The lower lid of a small servo covers the circuit board and holds the lead's rubber relief. All depths are measured down from the seam with the case above.

- Case outline 41.3 x 20.7 mm. On both long sides and the end away from the lead it has a rebate 0.8 deep, whose outer face lies 0.68 inside the outline.
- The servo's underside is at 7.8, and it must stand flat there.
- Board from 3.8 to 4.6; soldered legs down to 5.6. It is 17 wide, narrowed to 14.4 beyond 12.7 from the middle toward the lead, reaches 17.5 that way and 18.7 the other way, and is notched at a radius of 2.5 round the screws.
- Two fingers of the case beside the board, down to 5.6: 0.9 thick, 13.6 from the middle toward the lead, and from 7.3 to 8.7 out to each side.
- Four pan-head screws, 2 x 31 mm, heads 3.4 x 1.5 mm, at ±18.1 and ±7.8 mm from the middle. Their tips must end 25.6 above the seam.
- Relief in one end wall: neck 5.2 wide and 3.7 high, to be squeezed to 3.0 when closed; groove 1.35 wide; inner flange 10.2 wide.
- 200,000 wanted each year.

A 31 mm screw that ends 25.6 above the seam needs its head seated 5.4 below it, 2.4 mm up from the underside. The 1.5 mm head then stays 0.9 mm inside, and the servo stands flat. Corner recesses 1.7 mm deep and 3.6 mm counterbores make room for the heads.

Inside, the floor steps up over those recesses to keep a 1.3 mm wall, and stops 0.2 mm below the board. Elsewhere it lies 6.5 below the seam, clear of the legs.

The cover is an ABS moulding with no slides, since the relief's notch is open at the seam. Its walls have 1 degree of draft and the screw holes 0.55; the lip, notch, corner recesses and counterbores, at most 3 mm deep, are drawn without any. The notch is 5.4 mm wide and 3.0 deep, so the case above squeezes the neck as the screws close. Chamfers of 0.5 mm guide the rubber in. The wall is 1.25 mm to suit the groove, and the inner flange has 11.4 mm between the screw columns.

A lip 0.6 x 0.7 mm on the three other sides locates the cover.

The part in CadQuery (millimetres):

```python
"""Bottom cover. Built from the seam at z = 0 upward; it is turned over about x when fitted."""

from math import radians, tan
import cadquery as cq

LENGTH, WIDTH, CORNER = 41.3, 20.7, 1.9
LOWER_SEAM = 7.8
WALL = 1.3
DRAFT, DEEP_DRAFT = 1, 0.55  # walls, screw holes
PLAY = 0.1  # at the lip's ends; twice this under the board
LEAD_IN, INSIDE_R = 0.3, 0.4
LIP_T, LIP_H = 0.6, 0.7  # the lip lies in the rebate of the case above
SCREW_X, SCREW_Y = 18.1, 7.8
COLUMN_R, COLUMN_GAP = 2.1, 0.6  # corner columns round the case screws; lips and rims stop short of them
SCREW_SEAT = 2.4
SCREW_CLEAR_D = 2.2
BASE_INSET, BASE_EDGE_R = 0.05, 0.5
RECESS_R, RECESS_H = 2.2, 1.7  # corner recesses round the screw heads; inside, their roofs lie under the board
COUNTERBORE_D = 3.6
LEAD_Z = 6.3
NOTCH_W = 5.4
NOTCH_H = 2 * (LOWER_SEAM - LEAD_Z)
NOTCH_LEAD_IN = 0.5
MOTOR_LENGTH = 16
MOTOR_FACE = 20.0
BOARD_T = 0.8
BOARD_GAP = 2 * PLAY
BOARD_TOP = MOTOR_FACE - MOTOR_LENGTH
BOARD_Z = BOARD_TOP - BOARD_T
PAD = 12  # side of the square pads that fill the case's corners
SCREWS = [(sx * SCREW_X, sy * SCREW_Y) for sx in (-1, 1) for sy in (-1, 1)]


def level(z):
    return cq.Workplane("XY", origin=(0, 0, z))


def lean(height, angle):
    """How far a wall of that height leans at that angle."""
    return height * tan(radians(angle))


def pad_spacing(radius):
    """Spacing of the four corner pads, each rounded about its screw."""
    return 2 * SCREW_X + PAD - 2 * radius, 2 * SCREW_Y + PAD - 2 * radius


def room(inset, column=COLUMN_R, corner=0.5):
    """The plan of the case's inside: so far in from the outer faces, and clear of the corner columns."""
    x, y = SCREW_X + 0.1, SCREW_Y + 0.1
    at_columns = cq.selectors.BoxSelector((-x, -y, -1), (x, y, 1))
    return (
        cq.Sketch()
        .rect(LENGTH - 2 * inset, WIDTH - 2 * inset)
        .rarray(*pad_spacing(column), 2, 2)
        .rect(PAD, PAD, mode="s")
        .reset()
        .vertices(at_columns)
        .fillet(column)
        .reset()
        .vertices(cq.selectors.InverseSelector(at_columns))
        .fillet(corner)
        .reset()
    )


def bore(d, depth, lead_in=LEAD_IN, taper=0.0):
    """A hole's room from its mouth at z = 0 upward, with a lead-in chamfer."""
    return (
        cq.Workplane("XZ")
        .polyline([(0, 0), (d / 2 + lead_in, 0), (d / 2, lead_in), (d / 2 - lean(depth - lead_in, taper), depth), (0, depth)])
        .close()
        .revolve(360, (0, 0, 0), (0, 1, 0))
    )


def relief_notch():
    """The room of the bottom cover's notch, from the seam at z = 0 upward, with a lead-in at each side."""
    half, mouth = NOTCH_W / 2, NOTCH_W / 2 + NOTCH_LEAD_IN
    return (
        cq.Workplane("YZ")
        .workplane(offset=(LENGTH - WALL) / 2)
        .polyline([(-mouth, 0), (mouth, 0), (half, NOTCH_LEAD_IN), (half, NOTCH_H), (-half, NOTCH_H), (-half, NOTCH_LEAD_IN)])
        .close()
        .extrude(WALL, both=True)
    )


cover = (
    level(0)
    .placeSketch(cq.Sketch().rect(LENGTH - 2 * BASE_INSET, WIDTH - 2 * BASE_INSET).vertices().fillet(CORNER))
    .extrude(LOWER_SEAM, taper=DRAFT)
    .faces(">Z")
    .edges()
    .fillet(BASE_EDGE_R)
)
recesses = (
    level(LOWER_SEAM - RECESS_H)
    .rarray(*pad_spacing(RECESS_R), 2, 2)
    .rect(PAD, PAD)
    .extrude(RECESS_H)
    .edges("|Z")
    .fillet(RECESS_R)
)
cover = cover.cut(recesses)

# Inside, stepped over the corner recesses
step = LOWER_SEAM - BOARD_Z + BOARD_GAP
inside = level(0).placeSketch(room(WALL)).extrude(step, taper=DRAFT)
floor = (
    level(step)
    .placeSketch(room(WALL + lean(step, DRAFT), RECESS_R + WALL))
    .extrude(LOWER_SEAM - WALL - step, taper=DRAFT)
    .faces(">Z")
    .edges()
    .fillet(INSIDE_R)
)
cover = cover.cut(inside).cut(floor)

# Lip with its lead-in on three sides; the fourth wall has the strain relief's notch
lip_inset = WALL - LIP_T / 2
lip_stop = COLUMN_R + COLUMN_GAP + PLAY
lip = (
    level(0)
    .pushPoints([(0, WIDTH / 2 - lip_inset), (0, lip_inset - WIDTH / 2)])
    .rect(2 * (SCREW_X - lip_stop), LIP_T)
    .pushPoints([(lip_inset - LENGTH / 2, 0)])
    .rect(LIP_T, 2 * (SCREW_Y - lip_stop))
    .extrude(-LIP_H)
    .faces("<Z")
    .edges("<X or <Y or >Y")
    .chamfer(LEAD_IN)
)
cover = cover.union(lip).cut(relief_notch())

screw_hole = bore(SCREW_CLEAR_D + 0.1, LOWER_SEAM, lead_in=0.1, taper=DEEP_DRAFT).val()
screw_holes = level(0).pushPoints(SCREWS).eachpoint(lambda loc: screw_hole.moved(loc))
counterbores = level(LOWER_SEAM - SCREW_SEAT).pushPoints(SCREWS).circle(COUNTERBORE_D / 2).extrude(SCREW_SEAT)

result = cover.cut(screw_holes).cut(counterbores)
```
